- Keeps a control-line hose head from being coupled to a supply-line head.
- Fixed for good in a steel plate 2.5 mm thick, through a 4.1 mm hole. The plate's top lies 4.5 mm below the coupling face.
- Must meet a tongue on the wrong head, which stands 5 mm above that head's coupling face.
- The two rubber seals together stand 5.4 mm high; they must not touch.
- Under the plate, a circle of 3 mm radius round the hole is free.
- Load: a 300 N push along its axis. Road salt.
- 100,000 a year.

I let the stud reach 1.5 mm above the coupling face. Stud and tongue together then hold the faces 1.5 + 5 = 6.5 mm apart, more than the 5.4 mm of the seals, so the seals never touch.

The push goes straight down into the plate. I give the stud a 6 mm body on a 4 mm shank; the step rests on the plate, and the rivet only has to keep the stud in. The step bears on a ring between the 6 mm body and the 4.1 mm hole, which is 15 mm²; over that, 300 N is about 20 MPa, little for steel. The top edge is chamfered by 0.5 mm.

A small stepped round like this is cold-headed from C10C steel, which is soft enough to rivet, and zinc plated. The tail is closed to a head 5.6 mm across and 1 mm high, which stays inside the free circle. A screw could be taken out with a key; a rivet has to be drilled out.

The part in CadQuery (millimetres):

```python
"""Coding stud."""

import cadquery as cq

CODE_D = 6
CODE_Z = 1.5
CODE_SHANK = 4
CODE_HEAD = (5.6, 1)
SEAT_Z = -7
FACE_T = 2.5


def turned(points):
    """A solid of revolution about Z from (radius, height) points."""
    return cq.Workplane("XZ").polyline(points).close().revolve(360, (0, 0), (0, 1))


def stud_profile(tail):
    """The coding stud, with the points of its tail below the plate."""
    r, shank, top = CODE_D / 2, CODE_SHANK / 2, SEAT_Z + FACE_T
    return [*tail, (shank, top), (r, top), (r, CODE_Z - 0.5), (r - 0.5, CODE_Z), (0, CODE_Z)]


r, low = CODE_HEAD[0] / 2, SEAT_Z - CODE_HEAD[1]

result = turned(stud_profile([(0, low), (r, low), (r, SEAT_Z), (CODE_SHANK / 2, SEAT_Z)]))
```
